The cross bar by which a hand tightens the screw of a beam clamp.

- It slides through a 10.5 mm cross hole in a 24 mm round sleeve, so that the user can push it to either side for leverage.
- A bought M10 cap nut at each end, 18 mm high with a 13 mm deep thread, stops it at the sleeve. The nuts are tightened hard against the bar's ends.
- Lever from the sleeve's axis to the nearest face of the far cap nut, with the bar pushed fully to one side: at least 80 mm.
- Hand force up to 250 N at that point, without bending the bar for good.
- Used outdoors with wet gloves.
- 3,000 a year.

A plain 10 mm rod fits both neighbours: it slides in the 10.5 mm hole and takes an M10 thread at each end without a step.

The length follows from the lever. With 104 mm between the cap nuts and one of them against the sleeve, the other's face is 104 - 12 = 92 mm from the axis. Adding 13 mm inside each nut makes the bar 130 mm long, so the nuts bottom on its ends and lock there.

A force of 250 N acts 80 mm from the sleeve's face. That is 20 N m on a modulus of 98 mm³, or 204 MPa. C45 carries this with room to spare. The rod is turned, chamfered 1 mm at both ends so that the nuts start easily, threaded, and zinc plated against the wet.

The part in CadQuery (millimetres):

```python
"""Handle bar. Threaded M10 at both ends."""

import cadquery as cq

BAR_D = 10
CAP_DEPTH = 13
BAR_FREE = 104  # between the cap nuts
BAR_L = BAR_FREE + 2 * CAP_DEPTH  # each cap nut is tightened against the bar's end
BAR_CHAMFER = 1

result = (
    cq.Workplane("XY")
    .circle(BAR_D / 2)
    .extrude(BAR_L / 2, both=True)
    .faces("<Z or >Z")
    .edges()
    .chamfer(BAR_CHAMFER)
)
```
